- Cushions the client on a salon chair, and gives the seat its boxy shape under a stretched cover.
- Datum: centre of the wooden core's underside. The core is 442 mm wide, 464 mm deep and 58 mm high. Its top is flat but for the flanges of twelve tee nuts, 22 mm across and 1.5 mm high, which press into the foam.
- Arms: faces at 230 mm on each side.
- Backrest: passes over the rear of the seat, 169 mm up.
- Cover: 1 mm vinyl, with side panels sewn to a middle band. A 20 mm seam allowance lies under the band along each side. The cover is turned under the core and stapled there.
- Clients up to 1,560 N, many times a day. Water should not collect on the seat.
- Needed: 1,500 a year.

A single moulded polyurethane foam cap drops over the core and is glued to it. Moulding gives the curved top and the hollow underneath in one piece, which cutting from slab would need several glued pieces to match.

Most of the foam is where the client sits: about 90 mm over the core near the front and 70 mm at the rear. The top falls 20 mm toward the back, so the client settles against the backrest, and it is crowned so that the cover pulls tight and water runs off.

The walls only soften the core's edges. They are 8 mm at the sides, which fits the cover between the arms, and 13 to 18 mm at front and rear. The front and rear top edges are rounded by nearly 30 mm, the side ones by 7 mm.

Along both sides the top steps down by 2 mm: 1 mm makes room for the seam allowance, and 1 mm is crown that ends there. The foam stops 2.5 mm above the core's underside, leaving the wood free for staples.

The part in FreeCAD (millimetres):

```python
"""Seat foam. The origin is 2 mm below the centre of the core's underside; the front is toward -Y."""

import math

import FreeCAD as App
import Part
from FreeCAD import Vector


class Pad:
    def __init__(self, width, depth, height, radii, sag, crown, fall):
        self.width = width
        self.depth = depth
        self.height = height
        self.radii = radii
        self.sag = sag
        self.crown = crown
        self.fall = fall


SEAT = Pad(460, 494, 144, (10, 10, 30, 30), 7, (4, 6), 20)
VINYL = 1
ROLL = 9
LAP = 20
INSET = 2 * VINYL
TIMBER_W = 40
DECK_W = SEAT.width - 2 * ROLL
DECK_L = 464
DECK_T = 18


def arc_about(centre, start, end):
    """The shorter arc about a centre."""
    radius = (start - centre).Length
    middle = centre + ((start + end) * 0.5 - centre).normalize() * radius
    return Part.Arc(start, middle, end).toShape()


def pad_outline(pad, inset, x, crown=0):
    """A pad's section at x, inset from the cover's face, with that share of its crown."""
    front, top = inset - pad.depth / 2 - crown * pad.crown[0], pad.height - inset + crown * pad.crown[1]
    back = pad.depth / 2 - inset
    r = [radius - inset for radius in pad.radii]

    # the arc of the top, from back to front
    start, end = Vector(x, back, top - pad.fall), Vector(x, front, top)
    chord = end - start
    up = Vector(0, chord.z, -chord.y).normalize()
    top_radius = (chord.Length ** 2 / 4 + pad.sag ** 2) / (2 * pad.sag)
    top_centre = (start + end) * 0.5 + up * (pad.sag - top_radius)

    def top_corner(y, radius):
        """The centre of a top corner's fillet, and where it meets the top."""
        reach = top_radius - radius
        z = top_centre.z + math.sqrt(reach ** 2 - (y - top_centre.y) ** 2)
        centre = Vector(x, y, z)
        return centre, top_centre + (centre - top_centre) * (top_radius / reach)

    back_centre, top_back = top_corner(back - r[2], r[2])
    front_centre, top_front = top_corner(front + r[3], r[3])

    points = [
        Vector(x, front + r[0], inset),
        Vector(x, back - r[1], inset),
        Vector(x, back, inset + r[1]),
        Vector(x, back, back_centre.z),
        top_back,
        top_front,
        Vector(x, front, front_centre.z),
        Vector(x, front, inset + r[0]),
    ]
    return Part.Wire([
        Part.LineSegment(points[0], points[1]).toShape(),
        arc_about(Vector(x, back - r[1], inset + r[1]), points[1], points[2]),
        Part.LineSegment(points[2], points[3]).toShape(),
        arc_about(back_centre, points[3], points[4]),
        arc_about(top_centre, points[4], points[5]),
        arc_about(front_centre, points[5], points[6]),
        Part.LineSegment(points[6], points[7]).toShape(),
        arc_about(Vector(x, front + r[0], inset + r[0]), points[7], points[0]),
    ])


def pad_middle(pad, inset):
    """The crowned part between the two seams."""
    sections = [pad_outline(pad, inset, k * (pad.width / 2 - ROLL), 1 - k * k) for k in (-1, 0, 1)]
    return Part.makeLoft(sections, True)


def pad_end(pad, inset):
    """The rounded side, with the seam allowance that lies under the band."""
    outline = pad_outline(pad, VINYL + inset, pad.width / 2 - ROLL - LAP)
    end = Part.Face(outline).extrude(Vector(LAP + ROLL - inset, 0, 0))
    side = pad.width / 2 - inset
    edges = [edge for edge in end.Edges if edge.BoundBox.XMin > side - 0.01]
    return end.makeFillet(ROLL - VINYL - inset, edges)


def centred_box(width, depth, height, z=0):
    return Part.makeBox(width, depth, height, Vector(-width / 2, -depth / 2, z))


def pad_filling(pad):
    between = centred_box(pad.width - 2 * (ROLL + LAP), 2 * pad.depth, 3 * pad.height, -1.5 * pad.height)
    end = pad_end(pad, VINYL)
    other_end = end.mirror(Vector(0, 0, 0), Vector(1, 0, 0))
    return pad_middle(pad, VINYL).common(between).fuse(end).fuse(other_end)


deck = centred_box(DECK_W, DECK_L, INSET + TIMBER_W + DECK_T)
underside = centred_box(2 * SEAT.width, 2 * SEAT.depth, ROLL / 2)

result = pad_filling(SEAT).cut(deck).cut(underside)
Part.show(result)
```
